Between the copper and the iron of a stator slot we need insulation. The stack is 50 mm long and has twelve slots between parallel teeth 11 mm wide, at 30° pitch. Measured from the axis along a tooth, a slot runs from 39.5 to 53.5 mm, and its mouth toward the bore is 3 mm wide.

Coils of 0.9 mm wire are wound straight into the slots by a needle that needs a clear lane of 2.4 mm through the mouth. Moulded caps cover the ends of the teeth and fit between the linings of neighbouring slots. The winding runs from a 320 V link and may reach 130 °C. Keep 3 mm of creepage between copper and iron, at both ends and at the mouth. The wound stator is varnished afterwards. One per slot makes 144,000 a year.

Creepage decides the shape; the film itself can be thin. I use PET 0.3 mm thick, which leaves nearly all of the slot to copper.

One strip runs round the whole slot, so there is no seam for a wire to find. It is cut on a steel-rule die and folded hot over a form, with 1 mm outside radii at the bends.

The strip is 55.6 mm long, so a cuff of 2.8 mm stands out of each end of the stack. With the film's own edge that makes 3.1 mm from copper to iron. At the mouth both edges fold back into the slot as lips and end 44 mm from the axis, about 3.4 mm beyond the tooth shoes. The lips stand 2.4 mm apart and so guard the needle's lane on both sides.

CAD program (FreeCAD, mm):

```python
"""Slot liner. One folded strip lines the whole slot, without a seam; z = 0 is the end of its front cuff."""

import math
import FreeCAD as App
import Part
from FreeCAD import Vector

SLOTS = 12
SHEET, SHEETS = 0.5, 100
STACK_L = SHEET * SHEETS
TOOTH_W = 11
SHOE_U = 39.5
YOKE_U = 53.5
LINER_T, LINER_BEND, LINER_CUFF = 0.3, 1, 2.8  # with its cuffs the liner keeps 3 mm of creepage at both ends of a slot
LINER_TIP_R, NEEDLE_LANE = 44, 2.4  # its lips do the same along the slot's mouth, on both sides of the winding needle


def slope(angle, length):
    return length * math.tan(math.radians(angle))


def polar(radius, angle):
    return radius * math.cos(math.radians(angle)), radius * math.sin(math.radians(angle))


def turn(corners, angle):
    c, s = polar(1, angle)
    return [(x * c - y * s, x * s + y * c, *rest) for x, y, *rest in corners]


def rounding(before, corner, after):
    """Start, middle and end of the arc that rounds a corner (x, y, radius)."""
    here = Vector(*corner[:2])
    back, on = (Vector(*before[:2]) - here).normalize(), (Vector(*after[:2]) - here).normalize()
    half, radius = math.acos(back.dot(on)) / 2, corner[2]
    leg = radius / math.tan(half)
    return here + back * leg, here + (back + on).normalize() * (radius / math.sin(half) - radius), here + on * leg


def outline(corners):
    """A face through corners (x, y) or (x, y, radius)."""
    if sum(a[0] * b[1] - a[1] * b[0] for a, b in zip(corners, corners[1:] + corners[:1])) < 0:
        corners = corners[::-1]
    bends = [rounding(a, b, c) if len(b) == 3 else [Vector(*b)] for a, b, c in zip(corners[-1:] + corners[:-1], corners, corners[1:] + corners[:1])]
    edges = []
    for bend, following in zip(bends, bends[1:] + bends[:1]):
        if len(bend) == 3:
            edges.append(Part.Arc(*bend).toShape())
        edges.append(Part.LineSegment(bend[-1], following[0]).toShape())
    return Part.Face(Part.Wire(edges))


SLOT_ANGLE = 180 / SLOTS


def slot_edge(u, gap):
    """How far beside a tooth's middle the next slot's middle lies at u, less half a gap."""
    return slope(SLOT_ANGLE, u) - gap / 2 / math.cos(math.radians(SLOT_ANGLE))


def liner_path(inset):
    """From lip to lip round the slot that follows the tooth along x, so far in from the iron."""
    shoe, side, yoke, lane, radius = SHOE_U + inset, TOOTH_W / 2 + inset, YOKE_U - inset, NEEDLE_LANE + 2 * inset, LINER_BEND - inset
    half = [(LINER_TIP_R, -lane / 2)] + turn([(shoe, slot_edge(shoe, lane), radius), (shoe, side, radius), (yoke, side, radius)], -SLOT_ANGLE)
    root = (yoke / math.cos(math.radians(SLOT_ANGLE)), 0, radius)
    return turn(half + [root] + [(x, -y, *r) for x, y, *r in reversed(half)], SLOT_ANGLE)


liner = outline(liner_path(0) + liner_path(LINER_T)[::-1]).extrude(Vector(0, 0, STACK_L + 2 * LINER_CUFF))

result = liner
Part.show(result)
```
